This housing holds a sewing machine's rotary hook under the cloth. Datum is the needle hole, at the top of the needle plate.

- The hook is 42 mm across and turns at 4,400 rpm about a front-to-back axis 26 mm below datum. With its bobbin it reaches from 16 mm ahead to 26 mm behind.
- Its shaft has two bearings, 22 x 6 mm. A belt pulls it with 300 N, 111 mm behind datum.
- The motor's plate, 72 mm wide, bolts to an upright face 84 mm behind.
- The needle plate is 80 mm round and 3 mm thick. The basket's finger sits 9 mm down, front left.
- Below is a flat steel pad, 72 mm down, with M6 threads 6 and 58 mm behind, 50 mm to each side. Allow 1 mm of shift each way.

The bobbin comes out forwards. Oil for a week must stay inside. 200 a year.

A round cup, a bearing block and a foot in one piece would waste much metal if cut from solid, and a weldment could move. At 200 a year a sand pattern pays. Grey iron also damps vibration. Foot, top and bearing end are milled; the outer walls have draft from the underside.

The cup is about 80 mm across, to match the needle plate. Its front is open for the bobbin, but only down to 54 mm. The floor is at 63 mm, so a 9 mm deep well remains for oil.

One 30 mm bore, 50 mm long from the rear, takes both bearings, so they are in line. The brief's 22 x 6 mm bearings, set at the two ends of such a bore, would stand 44 mm apart. The belt pulls 30 mm behind the rear one, which would carry 300 x 74 / 44 = 505 N. That is too much for it: rated 2.7 kN, it lasts (2700 / 505)^3 = 153 million turns, or 580 hours at 4,400 rpm. So the bore is made for 30 x 9 mm bearings, rated 5.1 kN, on the same 10 mm shaft. They stand 41 mm apart, so the rear one carries 300 x 72.5 / 41 = 530 N and lasts 3,400 hours. A 22 mm neck ahead of the bore stops the front outer ring and clears the inner one, 17 mm across.

The shaft's designer is asked for these bearings, for seats 9 mm long, and for a spacer sleeve between the outer rings, 32 mm long, 29.8 mm outside and 22 mm inside. The motor plate's designer is asked for a 22 mm hole round the shaft, so that the plate holds the outer ring but stays off the inner one when it is moved 1.5 mm to tension the belt.

The foot is 120 mm wide with four 8 mm holes for M6 screws, which gives the 1 mm of setting. A step in the front rim seats the finger.

The part in CadQuery (millimetres):

```python
"""Hook casting. The origin is the brief's datum; x runs back, y to the left and z up."""

import cadquery as cq

T3 = 3.04
PITCH = {3: 0.5, 5: 0.8}
CORE = {3: 2.5, 5: 4.2}
LEAD_IN = 0.5
SEAT = 30 + 0.01  # 6200 bearing; the hook's outer rings slide in, H7
HOOK_W, HOOK_BASE, HOOK_REAR, HOOK_SEAT, HOOK_STEP, CRADLE_D = -26, -72, 84, 34, -9, 80
HOOK_FOOT = 60
WELL_W = -63
HOOK_LUG_T, HOOK_BOLTS = 12, [(u, v) for u in (6, 58) for v in (-50, 50)]
HOOK_PLATE_SCREWS = [(v, w) for v in (-20, 20) for w in (-16, -52)]
THROAT_SCREWS, FINGER_SCREWS = [(5, -33.5), (5, 33.5)], [(-12, 31.5), (-20, 27.5)]


def brick(x0, x1, y0, y1, z0, z1):
    return cq.Workplane("XY").box(x1 - x0, y1 - y0, z1 - z0, centered=False).translate((x0, y0, z0))


def tap(body, m, plane, points, depth):
    """Blind tapped holes; the core hole goes three pitches further."""
    return (
        body.copyWorkplane(plane)
        .pushPoints(points)
        .cboreHole(CORE[m], m, depth, depth + 3 * PITCH[m])
    )


def spin(profile):
    """Revolves a profile of (radius, z) about z."""
    return cq.Workplane("XZ").polyline(profile).close().revolve(360, (0, 0, 0), (0, 1, 0))


def hook_blank():
    """Round cradle, bearing block and foot, drafted from the underside."""
    cradle = spin([(0, HOOK_BASE - 3), (CRADLE_D / 2 + 1.5, HOOK_BASE - 3), (CRADLE_D / 2, 0), (0, 0)])
    block = (
        cq.Workplane("XY", origin=((HOOK_REAR + 4) / 2, 0, HOOK_BASE - 3))
        .rect(HOOK_REAR + 4, 56)
        .extrude(3 - HOOK_BASE, taper=1.2)
    )
    foot = (
        cq.Workplane("XY", origin=(32, 0, HOOK_BASE - 3))
        .placeSketch(cq.Sketch().rect(72, 2 * HOOK_FOOT).vertices().fillet(8))
        .extrude(3 + HOOK_LUG_T + 1.5, taper=1.5)
    )
    well = spin([(0, WELL_W), (24, WELL_W), (27, WELL_W + 3), (28.8, 1), (0, 1)])
    # the bobbin comes out to the front, over the rim of the oil well
    window = (
        cq.Workplane("YZ")
        .placeSketch(
            cq.Sketch()
            .polygon([(-21, -54), (21, -54), (23, 20), (-23, 20), (-21, -54)])
            .vertices()
            .fillet(6)
        )
        .extrude(-CRADLE_D)
    )
    return (
        cradle.union(block)
        .union(foot)
        .cut(well)
        .cut(window)
        .intersect(brick(-CRADLE_D, HOOK_REAR, -CRADLE_D, CRADLE_D, HOOK_BASE, -T3))
    )


STEP_U = -6
FOOT_HOLE = 8
SPOT_FACE_D = 15
HOOK_NECK_D = 22  # clears the bearings' inner rings
HOOK_PLATE_THREAD = 11
THROAT_THREAD = 6.5

body = hook_blank().cut(brick(-CRADLE_D, STEP_U, -CRADLE_D, CRADLE_D, HOOK_STEP, 0))
body = (
    body.copyWorkplane(cq.Workplane("YZ", origin=(HOOK_REAR, 0, HOOK_W)))
    .pushPoints([(0, 0)])
    .cboreHole(HOOK_NECK_D, SEAT, HOOK_REAR - HOOK_SEAT, HOOK_REAR)
    .faces(">X")
    .edges("%CIRCLE")
    .chamfer(LEAD_IN)
)
body = (
    body.copyWorkplane(cq.Workplane("XY", origin=(0, 0, HOOK_BASE + HOOK_LUG_T + 3)))
    .pushPoints(HOOK_BOLTS)
    .cboreHole(FOOT_HOLE, SPOT_FACE_D, 3)  # wide, to set the hook to the needle
)
body = tap(body, 5, cq.Workplane("YZ", origin=(HOOK_REAR, 0, 0)), HOOK_PLATE_SCREWS, HOOK_PLATE_THREAD)
body = tap(body, 3, cq.Workplane("XY", origin=(0, 0, -T3)), THROAT_SCREWS, THROAT_THREAD)
body = tap(body, 3, cq.Workplane("XY", origin=(0, 0, HOOK_STEP)), FINGER_SCREWS, THROAT_THREAD)

result = body
```
